Design the member that takes a robot pedestal's bolts inside a welded floor frame. It bridges the 630 mm between two side tubes, directly under a 10 mm deck whose underside is 120 mm above the floor; two M16 x 55 screws come down through a 25 mm foot plate and the deck, 140 mm either side of the member's middle, and a second such member lies 360 mm behind. The pedestal can tip with 1500 N m in any direction, nobody can hold a nut from below once the frame is anchored, and 600 are needed a year.

With no access from below, the thread has to be in the member itself. Foot plate and deck use 35 mm of the screw, which leaves 20 mm for the thread, so the bearer is 25 mm thick and tapped M16 right through.

Fore and aft, 1500 N m over 360 mm is 4.2 kN, or 2.1 kN at each screw. With its ends taken as simply supported, 175 mm from the screws, that bends it with 365 N m; tipping on the worst diagonal raises this to 420 N m. The section is 80 x 25 mm, and through the screw hole 64 x 25 mm, so the stress is about 63 MPa even if the deck carries nothing. That is comfortable for S235 flat bar, sawn to 630 mm. Both holes are drilled in a jig to match the foot plate, before the bar is welded in.

The part in FreeCAD (millimetres):

```python
"""Bearer, drawn along z from one end, with its middle at z = 315 and its top toward +y."""

import FreeCAD as App
import Part
from FreeCAD import Vector

BASE_HALF = 375
BASE_TUBE = 60
BEARER_W = 80
BEARER_T = 25
COLUMN_BOLT_X = 140
Y = Vector(0, 1, 0)

BEARER_L = 2 * (BASE_HALF - BASE_TUBE)


def bearer_holes():
    return [Part.makeCylinder(16 / 2, BEARER_T, Vector(0, BEARER_T / 2, BEARER_L / 2 + x), -Y) for x in (-COLUMN_BOLT_X, COLUMN_BOLT_X)]


def make_bearer():
    bearer = Part.makeBox(BEARER_W, BEARER_T, BEARER_L, Vector(-BEARER_W / 2, -BEARER_T / 2, 0))
    return bearer.cut(bearer_holes())


result = make_bearer()
Part.show(result)
```
